Upright guide for a small carriage on a foam-cutting tower. Heights are from the guide's foot.

1. The foot stands 1 mm deep in a pocket 20.3 mm square and is held by a screw from below. A plate with the same pocket sits on the top end. Both plates are acrylic, on which an M5 screw takes only 1.2 N m. A steel stay also holds the guide, by an M5 slot nut 65 mm up on one of the wheels' sides. It ends at 73 mm, below the carriage.
2. The carriage is 65 mm tall. It rolls on four wheels, 24 mm across and 10.2 mm wide, with 90° bevels and a 6.7 mm land. They run on two opposite sides, with axles 41.2 mm apart.
3. The lower stop's face is at 91.8 mm. The carriage needs 580 mm of travel, and the upper stop, its switch and the turn of its wires need 21 mm above that.
4. Stops and switches go on a third side, with 1.2 mm wires running between them, clear of the carriage.
5. A wire pulls 20 N sideways, up to 707 mm above the foot.
6. 50 are needed a year.

The length adds up from the brief: 91.8 + 65 + 580 + 21 + 1 = 758.8 mm. I saw it at 761 mm.

Stock 20 × 20 mm slotted profile in 6063-T6 does several jobs with one section. Its 90° V grooves, 9.4 mm wide at the mouth, guide the wheels on two sides. The 6.2 mm slot behind each groove takes nuts for the stops and the stay at any height, and on the third side it also hides the wires. Only sawing and tapping remain: the 4.2 mm core hole is threaded M5, 18 mm deep, at both ends.

Without the stay, the pull would give 20 × 707 = 14,100 N mm at the foot. With a section modulus of about 695 mm³ that is 20 MPa, which is low for this alloy. The foot's screw can't hold it alone: 10 mm from the foot's edge it would need 1,400 N, and 1.2 N m gives it about 1,200 N. So the stay must be fitted before the wire pulls, and takes 14,100 / 65 = 220 N if the foot can tilt, and up to 20 × (1 + 1.5 × 642 / 65) = 316 N if the foot is held flat. Stiffness is the weaker side: with I about 6,950 mm⁴, the guide itself would bend 4.9 mm at the wire from a rigid foot, and bends about 4 mm with the stay. A deeper section would bend less, but would not fit the square pockets.

CAD program (FreeCAD, mm):

```python
"""Mast."""

import FreeCAD as App
import Part
from FreeCAD import Vector

PROFILE = 20
PROFILE_R = 1.5
V_MOUTH = 9.4
SLOT = 6.2
LIP = 2
CHAMBER = 11
CHAMBER_WALL = 1.4
CORE = 7.8
CORE_BORE = 4.2
END_THREAD = 18
MAST_LENGTH = 761
HALF = PROFILE / 2


def profile_section():
    shoulder = HALF - LIP - CHAMBER_WALL
    flank = [
        (HALF, V_MOUTH / 2),
        (HALF - (V_MOUTH - SLOT) / 2, SLOT / 2),
        (HALF - LIP, SLOT / 2),
        (HALF - LIP, CHAMBER / 2),
        (shoulder, CHAMBER / 2),
        (CORE / 2, CHAMBER / 2 - shoulder + CORE / 2),
    ]
    # one side of the profile: the slot, then the corner that follows it
    side = [(x, -y) for x, y in flank] + flank[::-1] + [(HALF, HALF)]
    points = []
    for _ in range(4):
        points += [Vector(x, y, 0) for x, y in side]
        side = [(-y, x) for x, y in side]
    return Part.Face(Part.makePolygon(points + points[:1]))


length = MAST_LENGTH

bar = profile_section().extrude(Vector(0, 0, length))
corners = [
    e for e in bar.Edges
    if abs(abs(e.CenterOfMass.x) - HALF) < 1e-4 and abs(abs(e.CenterOfMass.y) - HALF) < 1e-4
]
bar = bar.makeFillet(PROFILE_R, corners)

bar = bar.cut(Part.makeCylinder(CORE_BORE / 2, length))
for z in (0, length - END_THREAD):
    bar = bar.cut(Part.makeCylinder(5 / 2, END_THREAD, Vector(0, 0, z)))  # M5

result = bar
Part.show(result)
```
